Beside the heel of an exoskeleton's left foot stands a steel-jointed ankle post with a small circuit board next to it. Two shells cover them; this is the rear one.

Datum: the post's axis, z = 0 on the foot plate, x outward, y to the heel.

- Post: 37 diameter up to z 11, 20 diameter from z 14 to its top at z 68, where the ankle joint begins.
- The front shell meets this one at y = 0.
- Foot plate: ends at x 54 and y 58. Screws of 2.9 mm come up through it at (−19, 51) and (46, 50), reaching z 6.5.
- A bracket's 3 mm foot enters under the inner side as far as y 44; its upright stands at x −28, with a 7 mm rivet head on it at y 30, z 30 that reaches x −25.6.
- Board: x 21 to 50, to y 36, at z 25, with plugs above it.
- A sensor lead comes down at (17, 30) with a 6 mm grommet already on it.
- A light window 6.8 × 30.8 × 3, long side along y, centred at (33, 19).
- Puddles, kicks. 100 a year.

The grommet is the awkward neighbour: it is already on the lead, so it can't be threaded through a closed hole. The roof therefore has a slot 6.1 mm wide from the joint line back to the grommet's place, to be closed by a tongue on the front shell.

The rest is a box with 2 mm walls and a 2.5 mm roof at z 64, which stays 4 mm below the ankle joint. It follows the plate's edge outside and behind, and stops at x −25 inside, 3 mm from the bracket and 0.6 mm from its rivet. Half of a 20.4 mm hole fits round the post. The window's opening is 7 × 31 mm, for bonding.

Two bosses, 10 mm high and grown into the rear wall, take the screws from below, so no heads show where feet kick. The inner wall is cut up to z 4.5, 1.5 mm over the bracket's foot, and water drains there; the last 3 mm, which the foot dams, run out through the front shell's cut. Printed PA12 gives all this without a tool.

The part in CadQuery (millimetres):

```python
"""Rear ankle cover left. The black block beside the heel, in two shells that meet on the ankle post and on the lead's grommet. It drains at its foot.
Here z is 0 under the sole: the foot plate's top, the brief's z 0, lies at PLATE_Z = 12."""

import math
import cadquery as cq

SOLE_T = 4
FOOT_PLATE_T = 8
PLATE_Z = SOLE_T + FOOT_PLATE_T
BLOCK_X, BLOCK_Y, BLOCK_TOP = (-25, 54), (-42, 58), 76
BLOCK_SCREWS = [(10, -35), (46, -34), (-19, 51), (46, 50)]
ANKLE_LAMP, ANKLE_GROMMET = (33, 14), (17, 30)
PILOT = 2.3  # for 2.9 mm screws in nylon


def oblong(x0, x1, y0, y1, z0, z1):
    return cq.Workplane("XY", origin=(x0, y0, z0)).box(x1 - x0, y1 - y0, z1 - z0, centered=False)


cover = (
    oblong(*BLOCK_X, *BLOCK_Y, PLATE_Z, BLOCK_TOP)
    .edges("|Z and <X").fillet(3)
    .edges("|Z and >X").fillet(9)
    .faces(">Z").edges().fillet(2.9)
)
cavity = (
    oblong(BLOCK_X[0] + 2, BLOCK_X[1] - 2, BLOCK_Y[0] + 2, BLOCK_Y[1] - 2, PLATE_Z, BLOCK_TOP - 2.5)
    .edges("|Z and <X").fillet(1)
    .edges("|Z and >X").fillet(7)
)
cover = cover.cut(cavity)

foot = cq.Workplane("XY", origin=(0, 0, PLATE_Z))
bosses = (
    foot.pushPoints([(x, y + math.copysign(2.6 / 2, y)) for x, y in BLOCK_SCREWS])
    .slot2D(2.6 + 7.5, 7.5, 90)
    .extrude(10)
)
pilots = foot.pushPoints(BLOCK_SCREWS).circle(PILOT / 2).extrude(10)
cover = cover.union(bosses).cut(pilots)
cover = cover.cut(oblong(BLOCK_X[0] - 1, BLOCK_X[0] + 2.5, -30, 44.5, PLATE_Z, PLATE_Z + 4.5))  # over the bracket's foot

top = cq.Workplane("XY", origin=(0, 0, BLOCK_TOP - 3))
post = top.circle(20.4 / 2).extrude(3)
grommet = top.pushPoints([ANKLE_GROMMET]).circle(6 / 2).extrude(3)
ankle_lamp = top.pushPoints([(ANKLE_LAMP[0], ANKLE_LAMP[1] + 5)]).slot2D(24 + 7, 7, 90).extrude(3)
cover = cover.cut(post).cut(grommet).cut(ankle_lamp)

tongue = oblong(ANKLE_GROMMET[0] - 3.05, ANKLE_GROMMET[0] + 3.05, -1, ANKLE_GROMMET[1], 0, BLOCK_TOP)
cover = cover.cut(oblong(-60, 60, -60, 0.1, 0, BLOCK_TOP)).cut(tongue)

result = cover
```
